- The hub of a throwaway polishing drum. It carries eight glued cloth sections and takes their drive from the machine's spindle.
- Datum: the spindle axis and the hub's mid-length.
- Spindle: 19 mm diameter with two opposite 6 x 6 mm keys to DIN 6885, standing 2.5 mm above it. The hub slides on by hand, either end first, at any quarter turn.
- A shoulder and a 30 mm washer clamp it at 50 mm each side of the datum with 2 kN.
- Cloth: holes of 51.2 mm diameter, stacked 97.6 mm wide about the datum. Each section must be centred and keep epoxy behind it. The stack goes on from one end. A bead of epoxy, 2 mm wide and 0.6 mm high, is then run round the hub at each end of the stack.
- Torque 8 N m, factor 3 wanted, even if one key drives alone; 6,000 rpm burst speed.
- -10 to 80 °C; 1 m drop.
- At most 0.13 kg.
- 50,000 a year, cheap, with no machining after forming.

A solid plastic hub would weigh about 0.22 kg, so this is a tube, a keyed sleeve and four ribs, moulded in PA6-GF30. End walls are 2 to 2.5 mm.

- **Bore:** 0.5° draft to one waist would let the hub rock. Opposite quarters have their 19.2 mm waists at +18 mm, the other two at -18 mm.
- **Keyways:** four, for any quarter turn, 6.2 mm wide and parallel for 20 mm. One key alone gives 770 N on 52 mm², or 15 MPa. Against an estimated 80 MPa that is a factor of 5.4, or 3.2 on a weld line with 60% of the strength. Two keys halve the pressure. A parallel length of 10 mm would give one key 30 MPa and a factor of 2.7, short of 3, and less on a weld line.
- **Pockets:** a 2.5 mm web, 5 mm off the middle, ties sleeve to tube between mould pins 54 and 44 mm long.
- **Outside:** 50.9 mm tapering to 50 mm leaves room for epoxy. Sixteen ridges, 0.7 mm high, press 0.1 to 0.5 mm into the cloth to centre and key it. Their ends slope to lead it on.

CAD program (CadQuery, mm):

```python
"""Core. Ridged tube, keyed sleeve and a rib behind each keyway. It goes on the spindle either end first."""

import math
import cadquery as cq

CORE_L = 100  # the full mounting width: the end washer clamps the sleeve against the spindle's shoulder
CORE_D = 50
CORE_CHAMFER = 0.4  # leads the sections on
TUBE_WALL = 2.5
WALL = 2  # sleeve and ribs
POCKET_R = 1
WEB = 2.5  # closes the pockets
WEB_R = 0.5
WEB_Z = 5  # off the middle, so that the moulding stays on the ejector half's longer pins
DRAFT = 0.5
SHORT_POCKET_DRAFT = 0.75  # lets go of the mould's fixed half first
SLOPE = math.tan(math.radians(DRAFT))
CORE_MID_D = CORE_D + CORE_L * SLOPE
BORE_D = 19.2  # at the waists
KEYWAYS = 4
KEYWAY_W = 6.2  # at the waists, for DIN 6885 keys 6 x 6
KEYWAY_FLOOR_D = 25.3  # at the waists
KEYWAY_R = 0.3  # at the waists
WAIST_Z = 18  # from the middle
LAND_L = 3  # parallel length of the round lands
FLANK_L = 20  # parallel length of the keyways, on which the keys drive; enough for one key alone
SHUT_OFF = 3  # slant of the joint between two quarters
FLARE = (CORE_L + 2 * WAIST_Z - LAND_L) * SLOPE
MOUTH_L = 2  # down to the step inside each mouth
RIDGES = 16
RIDGE_H = 0.7
RIDGE_R = 2
RIDGE_L = 97.4  # between the lead-ins, which the beads cover
RIDGE_LEAD = 1


def along(radius, offset):
    """How far out a line at this offset from the axis meets a circle."""
    return math.sqrt(radius**2 - offset**2)


def around(part, count):
    """Copies of a part, evenly turned about the core's axis."""
    copies = cq.Workplane("XY")
    for i in range(count):
        copies = copies.add(part.rotate((0, 0, 0), (0, 0, 1), i * 360 / count))
    return copies


def keyway_pair(flare):
    """Two opposite keyways in one section, ending on a circle."""
    w = (KEYWAY_W + flare) / 2
    r = (KEYWAY_FLOOR_D + flare) / 2
    x = along(r, w)
    outline = (
        cq.Workplane("XY")
        .moveTo(x, -w)
        .threePointArc((r, 0), (x, w))
        .lineTo(-x, w)
        .threePointArc((-r, 0), (-x, -w))
        .close()
    )
    return cq.Sketch().face(outline.val()).vertices().fillet(KEYWAY_R + flare / 2)


def hourglass(section, mouth, waist_l):
    """A section that is parallel over its waist, widens from there to both ends, and steps out at the nearer mouth."""
    flared = (
        cq.Workplane("XY", origin=(0, 0, WAIST_Z + waist_l / 2))
        .placeSketch(section)
        .extrude(CORE_L, taper=-DRAFT)
    )
    waist = (
        cq.Workplane("XY", origin=(0, 0, WAIST_Z - waist_l / 2))
        .placeSketch(section)
        .extrude(waist_l)
    )
    step = (
        cq.Workplane(cq.Plane(origin=(0, 0, CORE_L / 2), xDir=(1, 0, 0), normal=(0, 0, -1)))
        .placeSketch(mouth)
        .extrude(MOUTH_L, taper=DRAFT)
    )
    return waist.union(flared).union(flared.mirror("XY", (0, 0, WAIST_Z))).union(step)


def bore_quarter():
    """The room of one keyway and half of each land beside it."""
    lands = hourglass(cq.Sketch().circle(BORE_D / 2), cq.Sketch().circle((BORE_D + FLARE) / 2), LAND_L)
    quarter = lands.union(hourglass(keyway_pair(0), keyway_pair(FLARE), FLANK_L))
    for side in (1, -1):
        a = math.radians(side * 45)
        normal = (math.cos(a), math.sin(a), -math.tan(math.radians(SHUT_OFF)))
        keep = (
            cq.Workplane(cq.Plane(origin=(0, 0, 0), normal=normal))
            .rect(4 * CORE_L, 4 * CORE_L)
            .extrude(2 * CORE_L)
        )
        quarter = quarter.intersect(keep)
    return quarter


def pocket(depth, angle):
    """The room between tube, sleeve and two ribs, drafted from the lower end face up to the web."""
    tube = CORE_D / 2 - TUBE_WALL
    sleeve = (BORE_D + FLARE) / 2 + WALL
    back = (KEYWAY_FLOOR_D + FLARE) / 2 + WALL  # behind the keyway's floor
    rib = WALL / 2
    arm = (KEYWAY_W + FLARE) / 2 + WALL
    mid = (rib + arm) / 2
    c45 = math.cos(math.radians(45))
    outline = (
        cq.Workplane("XY")
        .moveTo(along(tube, rib), rib)
        .threePointArc((tube * c45, tube * c45), (rib, along(tube, rib)))
        .lineTo(rib, along(back, rib))
        .threePointArc((mid, along(back, mid)), (arm, along(back, arm)))
        .lineTo(arm, along(sleeve, arm))
        .threePointArc((sleeve * c45, sleeve * c45), (along(sleeve, arm), arm))
        .lineTo(along(back, arm), arm)
        .threePointArc((along(back, mid), mid), (along(back, rib), rib))
        .close()
    )
    section = cq.Sketch().face(outline.val()).vertices().fillet(POCKET_R)
    return (
        cq.Workplane("XY", origin=(0, 0, -CORE_L / 2))
        .placeSketch(section)
        .extrude(depth, taper=angle)
        .faces(">Z")
        .edges()
        .fillet(WEB_R)
    )


def half_ridge():
    """A ridge from the core's middle to one end, drafted like the tube."""
    crest, tip = RIDGE_L / 2, RIDGE_L / 2 + RIDGE_LEAD
    return (
        cq.Workplane("XZ", origin=(CORE_D / 2 + RIDGE_H - RIDGE_R, 0, 0))
        .polyline([(0, 0), (0, tip), (RIDGE_LEAD - RIDGE_R, tip), (-RIDGE_R, crest), (-RIDGE_R - crest * SLOPE, 0)])
        .close()
        .revolve(360, (0, 0, 0), (0, 1, 0))
    )


half = CORE_L / 2
long_pocket = pocket(half + WEB_Z - WEB / 2, DRAFT)
short_pocket = pocket(half - WEB_Z - WEB / 2, SHORT_POCKET_DRAFT).mirror("XY")
quarter, ridge = bore_quarter(), half_ridge()
turned_quarter = quarter.rotate((0, 0, 0), (0, 0, 1), 90).rotate((0, 0, 0), (1, 0, 0), 180)

core = (
    cq.Workplane(obj=cq.Solid.makeCone(CORE_MID_D / 2, CORE_D / 2, half))
    .edges(">Z")
    .chamfer(CORE_CHAMFER)
    .union(around(ridge, RIDGES))
)
core = core.union(core.mirror("XY"))
core = core.cut(around(long_pocket, KEYWAYS)).cut(around(short_pocket, KEYWAYS))
core = core.cut(around(quarter, KEYWAYS // 2).add(around(turned_quarter, KEYWAYS // 2)))

result = core
```
